A separate ring joins the gearhead of a 13 mm gearmotor to its motor, and must keep the motor's pinion central in the ring gear. All distances are ahead of the motor's front face.

The motor's nose has a 6.4 mm relief up to 1.1 mm, an M7 x 0.35 thread from there to 3.5 mm and a 6.18 mm pilot from 3.5 to 5.0 mm; an 8 mm shoulder lies at the datum. The gear housing is 13 mm outside and its rim stands at 1.4 mm. Inside it are a 12.1 mm bore from 1.4 to 2.45 mm and an M12 x 0.35 thread from there to 4.65 mm. Ahead of that a 12.1 mm relief runs to 5.25 mm, where the bore narrows to 11.65 mm. A loose washer of the gearhead lies at 5.4 mm. A 50 N knock on the motor's rear bends this joint with 2 N·m. The ring goes on the motor first, and 5,000 are made a year.

Fine threads have too much play to centre a module 0.3 pinion, so here they only clamp. Two pilots centre: 12.08 mm outside and 6.2 mm inside, each with 0.02 mm of play. Both are turned in one holding with the outer thread and the shoulder, so that they share an axis.

Free-cutting brass C360 takes the fine threads cleanly and needs no coating. Each thread engages for five turns and ends in a relief, so the tool runs out and the faces meet before the threads bottom.

The ring is 5.25 mm long, which leaves 0.15 mm to the gearhead's washer. Its front is chamfered down to 11.4 mm, which keeps it off the step in the housing's bore. Its 1.4 mm flange fills the gap between housing and motor at the full 13 mm. Once the ring is on the motor its front is still free, so two 1 mm holes there, on a 9.2 mm circle, take a pin spanner.

The part in build123d (millimetres):

```python
"""Adapter ring. Screws onto the motor's nose, up to its 8 mm shoulder, and into the gear housing. The threads only clamp: two pilots centre.

z = 0 is the ring's front face, 5.25 mm ahead of the motor's front face, and z points back to the motor.
Names that end in _AT are stations from the gearhead's front face.
"""

from build123d import *

BODY_D = 13
GEARHEAD_L = 24.2
FLANGE_L = 6.5
RING_L = 1.4
EDGE = 0.1  # broken edge at each seam
LEAD = 0.3  # lead-in of spigots and threads
PILOT_PLAY = 0.02  # at each of the two pilots that centre the motor in the ring gear
END_PLAY, STAND_OFF = 0.05, 0.15  # along the axis: at running faces, and between faces that must not meet
SHIM_T = 0.2
SPIGOT_L = 2.5
RECESS_L = 1.1
PLANET_W = 2
CARRIER_T = 1.5
OUTPUT_CARRIER_T = 2.5
THRUST_T = 0.3
RING_THREAD_D = 12
NOSE_D = 7
RELIEF_W, NOSE_RELIEF_W, RELIEF_DEPTH = 0.6, 1.1, 0.3  # every thread runs out into such a relief
RING_PILOT_D, RING_PILOT_L = 12.1, 0.9  # centres the adapter ring in the housing's mouth
NOSE_PILOT_D = 6.2
NOSE_SEAT_L = 1.3
SPANNER_PCD, SPANNER_D, SPANNER_DEPTH = 9.2, 1, 1.5  # two holes for a pin spanner
RECESS_AT = FLANGE_L + SPIGOT_L - RECESS_L
OUTPUT_CARRIER_AT = RECESS_AT + SHIM_T
STAGE_L = CARRIER_T + PLANET_W + 2 * END_PLAY
PLANETS_AT = [OUTPUT_CARRIER_AT + OUTPUT_CARRIER_T + END_PLAY + k * STAGE_L for k in range(3)]  # output stage first
THRUST_AT = PLANETS_AT[2] + PLANET_W + END_PLAY
ADAPTER_AT = THRUST_AT + THRUST_T + STAND_OFF
MOTOR_AT = GEARHEAD_L + RING_L
ADAPTER_L = MOTOR_AT - ADAPTER_AT
UP = (Align.CENTER, Align.CENTER, Align.MIN)


def rims(part, *places):
    """The round edges about the axis at each (diameter, z)."""
    return [e for e in part.edges().filter_by(GeomType.CIRCLE) for d, z in places
            if abs(2 * e.radius - d) < 0.004 and (e.arc_center - Vector(0, 0, z)).length < 0.004]


shoulder = ADAPTER_L - RING_L
pilot = shoulder - RING_PILOT_L
with BuildPart() as p:
    Cylinder(RING_THREAD_D / 2, pilot - RELIEF_W, align=UP)
    Cylinder(RING_THREAD_D / 2 - RELIEF_DEPTH, pilot, align=UP)
    with Locations((0, 0, pilot)):
        Cylinder((RING_PILOT_D - PILOT_PLAY) / 2, RING_PILOT_L, align=UP)
    with Locations((0, 0, shoulder)):
        Cylinder(BODY_D / 2, RING_L, align=UP)
    with Locations((0, 0, ADAPTER_L)):
        CounterBoreHole(NOSE_PILOT_D / 2, NOSE_D / 2, ADAPTER_L - NOSE_SEAT_L)
    with Locations((0, 0, NOSE_SEAT_L)):
        Cylinder((NOSE_D + EDGE) / 2, NOSE_RELIEF_W, align=UP, mode=Mode.SUBTRACT)
    chamfer(rims(p, (RING_THREAD_D, 0)), LEAD)
    chamfer(rims(p, (BODY_D, shoulder), (BODY_D, ADAPTER_L), (RING_PILOT_D - PILOT_PLAY, pilot), (NOSE_PILOT_D, 0), (NOSE_D, ADAPTER_L)), EDGE)
    with Locations(Plane.XY.reverse()), PolarLocations(SPANNER_PCD / 2, 2):
        Hole(SPANNER_D / 2, SPANNER_DEPTH)

result = p.part
```
